We need the hose connection for the actuator line of an engine's vacuum pump: 300,000 a year, for a hose of 4 mm bore that leaves square to the boss.

Datum is the seat round the mouth of a 9 mm bore. A gland 11.3 mm wide and 2.2 mm deep at the mouth holds a 9 × 1.5 mm O-ring. Above the seat a rim of 13 mm bore rises 2.8 mm; three stakes from it will be pressed inward to 5.8 mm radius, with their undersides 1.3 mm above the seat. They hold your part down.

Inside the bore, a rubber disc 6.3 mm across must seal against your part's end, 8 mm below the seat. Its spring presses with 0.053 N, and the valve has to open at 70 mbar or less. Expect 0.9 bar of vacuum, oil mist and engine heat.

The valve fixes the inner end. To open at 70 mbar against 0.053 N, the hole needs at least 7.6 mm²; I make it 3.6 mm, or 10.2 mm², which opens at 52 mbar and leaves a wide overlap under the disc.

The plug is 8.9 mm across and squeezes the O-ring by 20%. A flange 12.8 mm wide and 1.3 mm thick fits under the stakes, and the body above it is 10.8 mm wide at its foot, clear of them. The arm leaves 7.5 mm above the seat and reaches 24 mm. It tapers from 5 mm at the tip to a 5.8 mm crest, then necks to 5.4 mm, so the 4 mm hose stretches on and grips behind the crest.

PA6-GF30 stands the heat and oil, and moulds the elbow in one piece. One slide forms plug, seat and flange, so no parting line crosses a sealing face. Both bores taper by 0.6° for their cores.

The part in FreeCAD (millimetres):

```python
"""Nipple."""

import math

import FreeCAD as App
import Part
from FreeCAD import Vector

RIM_BORE = 13
FLANGE_T = 1.3
AUX_BORE = 9
AUX_SEAT = 3.6
PLUG_L = 8
PLUG_PLAY = 0.1
NIPPLE_AT = 7.5
NIPPLE_L = 24
NIPPLE_D = 5
NIPPLE_BORE = 3
NIPPLE_BODY_R = 4.8

r, plug, flange = NIPPLE_D / 2, (AUX_BORE - PLUG_PLAY) / 2, (RIM_BORE - 2 * PLUG_PLAY) / 2
taper = math.tan(math.radians(0.6))

body_profile = [
    (0, -PLUG_L),
    (plug - 0.4, -PLUG_L),
    (plug, 1 - PLUG_L),
    (plug, 0),
    (flange, 0),
    (flange, FLANGE_T),
    (NIPPLE_BODY_R + 0.6, FLANGE_T),
    (NIPPLE_BODY_R, NIPPLE_AT + 4.2),
    (0, NIPPLE_AT + 4.6),
    (0, -PLUG_L),
]
body = Part.Face(Part.makePolygon([Vector(x, 0, z) for x, z in body_profile]))
body = body.revolve(Vector(0, 0, 0), Vector(0, 0, 1), 360)
top_rim = [
    e for e in body.Edges
    if all(abs(v.Z - (NIPPLE_AT + 4.2)) < 1e-5 for v in e.Vertexes)
]
body = body.makeFillet(2.5, top_rim)

branch_profile = [
    (0, 0),
    (r + 0.7, 0),
    (r + 0.7, 7),
    (r + 0.2, 7.5),
    (r + 0.2, NIPPLE_L - 7),
    (r + 0.4, NIPPLE_L - 6.8),
    (r, NIPPLE_L),
    (0, NIPPLE_L),
    (0, 0),
]
branch = Part.Face(Part.makePolygon([Vector(x, y, NIPPLE_AT) for x, y in branch_profile]))
branch = branch.revolve(Vector(0, 0, NIPPLE_AT), Vector(0, 1, 0), 360)

plug_core_l = PLUG_L + NIPPLE_AT + 2
plug_core = Part.makeCone(
    AUX_SEAT / 2,
    AUX_SEAT / 2 - plug_core_l * taper,
    plug_core_l,
    Vector(0, 0, -PLUG_L),
    Vector(0, 0, 1),
)

nipple_core_l = NIPPLE_L - 1
nipple_core_r = (NIPPLE_BORE + 0.2) / 2
nipple_core = Part.makeCone(
    nipple_core_r,
    nipple_core_r - nipple_core_l * taper,
    nipple_core_l,
    Vector(0, NIPPLE_L, NIPPLE_AT),
    Vector(0, -1, 0),
)

result = body.fuse(branch).cut(plug_core).cut(nipple_core)
Part.show(result)
```
